Staff must see leaks and valve indicators in an acid cabinet while it is shut. This part is the leaf of its door, without hinges and latches.

Datum: the leaf's centre and outer face.

- Recess in the cabinet's front: 659 × 476 mm, corner radius 21.5 mm. The leaf lies flush; a land 10 mm behind the front stops it, and a lip gasket inside the land presses outward with about 15 N.
- Hinges on the outer face: M5 threads 311.5 mm right, 147.5 and 175.5 mm above and below, screwed from inside. The hinge axis is 328.5 mm right; the two hinges are 323 mm apart.
- Two latches 287.5 mm left, 163 mm above and 142 mm below: 50 mm barrel, 17 mm long behind its flange, with a 7 mm nut inside.
- A PVC drip rail, 610 mm long, is attached inside, 193 mm below centre.
- 120 Pa of suction inside; splashes and vapour of hydrofluoric acid, peroxide or ammonia.
- 40 a year.

Clear PVC sheet lets staff see in and stands splashes and vapour. The PVC drip rail can also be solvent-cemented to it, so no screw holes are needed low on the door, where drips collect.

The latches limit the thickness: a 17 mm barrel less a 7 mm nut leaves 10 mm. Sheet of 9.53 mm fits, and when flush it stands 0.47 mm off the land, so suction moves it very little before it is stopped.

At 656 × 473 mm with 20 mm corners, the leaf has a 1.5 mm gap all round. It weighs 65.6 × 47.3 × 0.953 cm × 1.4 g/cm³ = 4.1 kg. Standing open, it pulls the upper hinge with 41 N × 328 / 323 = 42 N, shared by two M5 screws.

The latch holes are 50.5 mm and leave 15 mm of sheet to the edge. The four hinge holes are 5.5 mm.

It is routed with its protective film on, so that the window isn't scratched.

The model, in OpenSCAD:

```openscad
// Door, seen from outside with y up. z = 0 is its inner face; the outer face, the brief's datum, lies at z = DOOR_T.

$fn = 96;

CLEARANCE = 5.5;  // ISO 273 hole for an M5 screw
DOOR_W = 656;
DOOR_H = 473;
DOOR_R = 20;
DOOR_Z = 344;
DOOR_T = 9.53;  // 3/8 inch sheet
HINGE_X = 328.5;
HINGE_SPAN = 323;
HINGE_ZS = [DOOR_Z + HINGE_SPAN / 2, DOOR_Z - HINGE_SPAN / 2];
HINGE_HOLE_X = 17;
HINGE_HOLE_SPAN = 28;
HINGE_SCREW_ZS = [for (z = HINGE_ZS, s = [1, -1]) z + s * HINGE_HOLE_SPAN / 2];
LATCH_X = -287.5;
LATCH_ZS = [507, 202];
LATCH_BARREL = 50;

module rounded_rectangle(w, h, r) {
    offset(r = r)
        square([w - 2 * r, h - 2 * r], center = true);
}

module door() {
    linear_extrude(height = DOOR_T)
        difference() {
            rounded_rectangle(DOOR_W, DOOR_H, DOOR_R);
            for (z = LATCH_ZS)
                translate([LATCH_X, z - DOOR_Z])
                    circle(r = LATCH_BARREL / 2 + 0.25);
            for (z = HINGE_SCREW_ZS)
                translate([HINGE_X - HINGE_HOLE_X, z - DOOR_Z])
                    circle(d = CLEARANCE);
        }
}

door();
```
